People hit emergency stop buttons hard. On this robot a button sits at each rear corner, behind a thin plastic shell that must not take the blow; 300 mounts a year.

Datum: the deck's top face and the vertical plane on which the button seats; mm.
- Button: standard 22 mm panel type, its axis 89 above the deck.
- Deck: two M4 threads, 22 to each side of the axis, 15 inboard of the plane.
- Blow: 150 N along the button's axis, toward the robot.
- The shell has a 44 mm hole round the 40 mm button head. What shows in that gap must be yellow.
- The shell's inside curves round in front, R105 about a vertical line 94 behind the plane, and closes over at 142 above the deck.

The blow acts 89 mm above the deck, so the mount is a short cantilever. A bent angle of 3 mm steel, 64 mm wide, sees 150 N x 86 mm = 13 N m at its bend. That makes about 134 MPa there, and 160 MPa across the foot's two screw holes. S235 takes that and gives way by about 2 mm at the button. Aluminium of the same gauge would move three times as far.

The foot runs 40 mm inboard, the way the blow pushes. It presses its toe on the deck, 25 mm behind the screws, so the two M4 screws share a pull of only about 530 N.

The web ends 28 mm above the button's axis, well under the shell's top. It has a 22.5 mm hole for the button, and the free corners are rounded to 8 mm.

It is laser-cut, bent once and powder-coated yellow. The web itself is then the coloured ground that shows round the button.

The part in CadQuery (millimetres):

```python
"""Stop bracket. It takes the blow on a stop button, and is its yellow ground. Its origin lies on the upper deck, under the face."""

import cadquery as cq

POD_T = 3
STOP_Z = 320
STOP_BRACKET, STOP_FEET = (64, 40, 28), 44  # width, foot, height over the button
UPPER_DECK_Z = 227
UPPER_DECK_T = 4
BAY_Z = UPPER_DECK_Z + UPPER_DECK_T
CLEAR = {3: 3.4, 4: 4.5, 5: 5.5, 6: 6.6, 8: 9}
FOOT_HOLE = 15


t, (wide, foot, over), axis = POD_T, STOP_BRACKET, STOP_Z - BAY_Z
bracket = (
    cq.Workplane("YZ")
    .moveTo(-foot, 0)
    .lineTo(-2 * t, 0)
    .tangentArcPoint((0, 2 * t), relative=False)
    .lineTo(0, axis + over)
    .lineTo(-t, axis + over)
    .lineTo(-t, 2 * t)
    .tangentArcPoint((-2 * t, t), relative=False)
    .lineTo(-foot, t)
    .close()
    .extrude(wide / 2, both=True)
    .edges("(|Y and >Z) or (|Z and <Y)")
    .fillet(8)
)
# hole for a 22 mm panel device
bracket = bracket.cut(cq.Workplane("XZ").center(0, axis).circle(22.5 / 2).extrude(t))
bracket = bracket.cut(
    cq.Workplane("XY").center(0, -FOOT_HOLE).rarray(STOP_FEET, 1, 2, 1).circle(CLEAR[4] / 2).extrude(t)
)

result = bracket
```
